Inside a 3.5 mm pitch plug, one metal piece per pole joins a clamped wire to a 0.8 square pin; 120,000 a year, well under 1 A. Heights are from the lower end of its seat, a slot 1.85 x 0.65 in polyamide that runs up to 5.9; below it is a way 2.6 wide and 6.8 deep, in which the pin's tip, 0.4 wide and growing to 0.8 over its first 0.8, stands at -2.2. At 3.2 a screw with a 1.4 tip presses on the piece, and a steel cage with a 2.0 wide opening squeezes the wire against its back with 780 N; with no wire in place, a fitter's 30 N on the screw must be borne between supports at 1.4 and 5.0. The piece goes in from below, through the cage, and must stay put when the plug is pulled.

It has to be a spring at one end and a beam at the other, so I blank it flat from 0.6 phosphor bronze and tin it.

The upper bar is 1.8 wide and passes the cage's 2.0 opening. Under 30 N at mid-span it sees 30 x 3.6 / 4 = 27 N·mm, or 250 MPa, against about 550 for hard bronze.

The fork's slot is 1.0 wide and narrows to 0.5 only at the contact points, so the pin spreads each tine by 0.15. A tine 5.7 long that tapers from 0.7 then presses with about 3.3 N, and its root bears 3.3 x 5.7 / 0.049 = 380 MPa. The tip is 2.0 wide, which leaves room to spread in the 2.6 way.

The fork's 2.4 shoulders stop against the slot's lower end when the plug goes in. Barbs that bite 0.15 a side hold the piece when the plug is pulled.

The model, in build123d:

```python
"""Contact. Barbed current bar with a fork that is narrower than its pin"""

from build123d import *

PLAY, BEVEL = 0.1, 0.2
THIN = 0.6
BITE = 0.15
BITE_L = 0.6
BITE_LAND = 0.2
STRIP = 0.6
BAR_W = 1.8
BAR_TOP = 5.8
SLOT_W = BAR_W + PLAY / 2
FORK_W, FORK_TIP_W, FORK_L, FORK_ROOT, FORK_R, FORK_GAP = 2.4, 2, 6.7, 0.5, 0.45, 0.5
TINE, TINE_TIP, TINE_LEAD = 0.7, 0.45, 0.4  # each presses on the pin with 3 N


def barb(edge, seat, y):
    """One side of a barb that rises from a stamped edge and bites into the wall of its seat"""
    return [(edge, y), (seat + BITE, y), (seat + BITE, y + BITE_LAND), (edge, y + BITE_LAND + BITE_L)]


CONTACT_EDGE = [(FORK_TIP_W / 2, -FORK_L), (FORK_W / 2, -FORK_ROOT), (FORK_W / 2, 0), (BAR_W / 2, 0), *barb(BAR_W / 2, SLOT_W / 2, THIN),
                (BAR_W / 2, BAR_TOP - BEVEL), (BAR_W / 2 - BEVEL, BAR_TOP)]
TINE_EDGE = [(FORK_W / 2 - TINE, -FORK_ROOT), (FORK_W / 2 - TINE, 2.5 * TINE_LEAD - FORK_L), (FORK_GAP / 2, 1.5 * TINE_LEAD - FORK_L),
             (FORK_GAP / 2, TINE_LEAD - FORK_L), (FORK_TIP_W / 2 - TINE_TIP, -FORK_L)]

with BuildPart() as p:
    with BuildSketch() as s:
        Polygon((0, -FORK_ROOT), *TINE_EDGE, *CONTACT_EDGE, (0, BAR_TOP), align=None)
        fillet(s.vertices().sort_by_distance((*TINE_EDGE[0], 0))[0], FORK_R)
        mirror(about=Plane.YZ)
    extrude(amount=STRIP / 2, both=True)

result = p.part
```
